- Four of these carry and centre a flat ring that turns 59 degrees by hand on a drone's deck, to fold its arms.
- The ring is aluminium, 4.76 mm thick, with a bore of 322 mm. Its underside runs 6.5 mm above the deck.
- Datum: this part's own upright axis, 152.8 mm from the ring's centre, inside the bore.
- Slots in the ring begin 166 mm from the ring's centre.
- An M4 screw on the axis passes down into a thread under the deck. It also holds a flat cap, which keeps the ring from lifting.
- Rain and dust; no grease. Hand forces in folding; in flight the ring holds the arms open, and an arm and the latch that keeps the ring from turning can together push it sideways with up to 195 N.
- 400 a year.

The ring has to run dry on aluminium, and acetal does that without grease to hold dust. The shape is round throughout, so it is turned from rod with a 4.5 mm bore for the screw.

A flange 6.5 mm high sets the ring's level. Its 26 mm diameter reaches 4.8 mm under the ring and ends 0.2 mm short of the slots, so no slot's edge can catch on it. Above it a 16 mm spigot stands inside the bore with 0.2 mm to spare. An arm's link brings up to 101 N of the side load, and the latch adds 94 N in nearly the same direction. If one spigot takes the whole 195 N, the pressure peaks at about 70 MPa along the line where it meets the bore. Acetal yields at about 65 MPa in plain compression, but under such a line only when the peak reaches 1.67 times that, or 108 MPa, so the spigot holds.

The spigot ends 11.66 mm above the deck, 0.4 mm over the ring's top. The cap is therefore clamped on the spigot and not on the ring, which stays free to turn however tight the screw is.

The part in build123d (millimetres):

```python
"""Ring guide."""

import math
from functools import cache
from build123d import *

LINK_T = 4.76
GUIDE_D = 16
RING_LIFT = 6.5


def lathe_outline(profile):
    """(radius, height) corners; a third number chamfers that corner."""
    points = []
    for before, point, after in zip(profile[-1:] + profile, profile, profile[1:] + profile[:1]):
        for other in (before, after) if len(point) > 2 else (None,):
            share = point[2] / math.dist(point[:2], other[:2]) if other else 0
            points.append(tuple(point[i] + share * ((other or point)[i] - point[i]) for i in (0, 1)))
    return points


def turned(profile, axis=Axis.Z, mode=Mode.ADD):
    plane = {"Z": lambda r, h: (r, 0, h), "X": lambda r, h: (h, 0, r)}["Z" if axis.direction.Z else "X"]
    revolve(Face(Wire.make_polygon([plane(r, h) for r, h in lathe_outline(profile)])), axis, mode=mode)


GUIDE_H = RING_LIFT + LINK_T + 0.4
RING_GUIDE = [(2.25, 0), (13, 0, 0.3), (13, RING_LIFT), (GUIDE_D / 2, RING_LIFT), (GUIDE_D / 2, GUIDE_H, 0.3), (2.25, GUIDE_H)]


@cache
def make_ring_guide():
    with BuildPart() as piece:
        turned(RING_GUIDE)
    return piece.part


result = make_ring_guide()
```
